This plate carries one half of a coil gripper's fingers and slides 54 mm inward from its spread position. With x from the gripper's mid-plane when spread, it hangs under two rail carriages at x = 113, y = ±40 mm, each with four M6 threads, 8 deep, on 50 × 35 mm, and holds two upright rods with M24 × 1.5 threads at x = 109, y = ±55 mm, each locked by a nut, 31.75 mm across flats, against the plate's underside. A 24 mm wide drive block lies on top along y = 0, with an M10 thread at x = 98 and M8 threads at x = 69 and 79 for an indexing stud, which comes up through the jaw; the jaw must also clamp 10 mm further out. A stall puts 810 N inward on each rod, 480 mm below the plate. The twin jaw mirrors it across the mid-plane. Eighty are needed a year, for indoor use.

The stall moment, 810 N × 0.48 m = 390 N m a rod, has to reach the carriages through this plate, so I make it thick: 22 mm of 6061, milled from plate and anodised. That makes the M24 threads 22 mm long. The carriage screws sit in counterbores 13 mm deep, which leaves 9 mm under their heads and lets M6 × 16 screws reach 7 mm into the carriages.

The plate is 88.5 × 148 mm. Its inner edge is at x = 61.5, so the two jaws still stand 15 mm apart when drawn in. A groove 24.1 mm wide and 3 mm deep keeps the drive block square. The M10 hole is a slot whose ends are the two settings; an 8.2 mm hole takes the indexing stud. The screw's friction carries the drive force: roughly 25 kN of preload × 0.15 = 3.7 kN, against 1.62 kN at stall.

The model, in FreeCAD:

```python
"""Jaw."""

import FreeCAD as App
import Part
from FreeCAD import Vector

CLEAR = {3: 3.4, 4: 4.5, 5: 5.5, 6: 6.6, 8: 9, 10: 11}  # clearance holes
SINK = {4: 8, 5: 10, 6: 11, 8: 15}  # counterbores for cap screws
FINGER_X = 109
FINGER_Y = 55
FINGER_M = 24
JAW_T = 22
JAW_X0 = 61.5
JAW_X1 = 150
JAW_HALF = 74
KNOB_X = 69
KNOB_STEP = 10
DRIVE_W = 24
DRIVE_KEY = 3
DRIVE_SCREW_X = 98
RAIL_Y = 40
CARRIAGE_X = 113
CARRIAGE_HOLES = (50, 35)
CARRIAGE_SINK = 13
SIDES = (-1, 1)


def square(x, y):
    """Four points, x by y apart."""
    return [(i * x / 2, j * y / 2) for i in SIDES for j in SIDES]


def bore(x, y, d, depth):
    """A hole into the underside at x, y."""
    return Part.makeCylinder(d / 2, depth, Vector(x, y, 0))


def counterbored(x, y, d, sink, depth):
    return [bore(x, y, SINK[d], sink), bore(x, y, CLEAR[d], depth)]


def slot(x0, x1, d, depth):
    """A slot along x, its end centres at x0 and x1."""
    r = d / 2
    outline = [
        Part.LineSegment(Vector(x0, -r, 0), Vector(x1, -r, 0)),
        Part.Arc(Vector(x1, -r, 0), Vector(x1 + r, 0, 0), Vector(x1, r, 0)),
        Part.LineSegment(Vector(x1, r, 0), Vector(x0, r, 0)),
        Part.Arc(Vector(x0, r, 0), Vector(x0 - r, 0, 0), Vector(x0, -r, 0)),
    ]
    wire = Part.Wire([c.toShape() for c in outline])
    return Part.Face(wire).extrude(Vector(0, 0, depth))


jaw = Part.makeBox(JAW_X1 - JAW_X0, 2 * JAW_HALF, JAW_T, Vector(JAW_X0, -JAW_HALF, 0))
corners = [e for e in jaw.Edges if e.BoundBox.ZLength > JAW_T / 2]
jaw = jaw.makeFillet(10, corners)

key_w = DRIVE_W + 0.1
jaw = jaw.cut(
    Part.makeBox(2 * JAW_X1, key_w, DRIVE_KEY, Vector(0, -key_w / 2, JAW_T - DRIVE_KEY))
)  # keys the drive block

holes = [bore(FINGER_X, s * FINGER_Y, FINGER_M, JAW_T) for s in SIDES]
# its ends are the jaw's two settings, 10 mm apart
holes.append(slot(DRIVE_SCREW_X - KNOB_STEP, DRIVE_SCREW_X, CLEAR[10], JAW_T))
holes.append(bore(KNOB_X, 0, 8.2, JAW_T))
for s in SIDES:
    for x, y in square(*CARRIAGE_HOLES):
        holes += counterbored(CARRIAGE_X + x, s * RAIL_Y + y, 6, CARRIAGE_SINK, JAW_T)
for hole in holes:
    jaw = jaw.cut(hole)

result = jaw.removeSplitter()
Part.show(result)
```
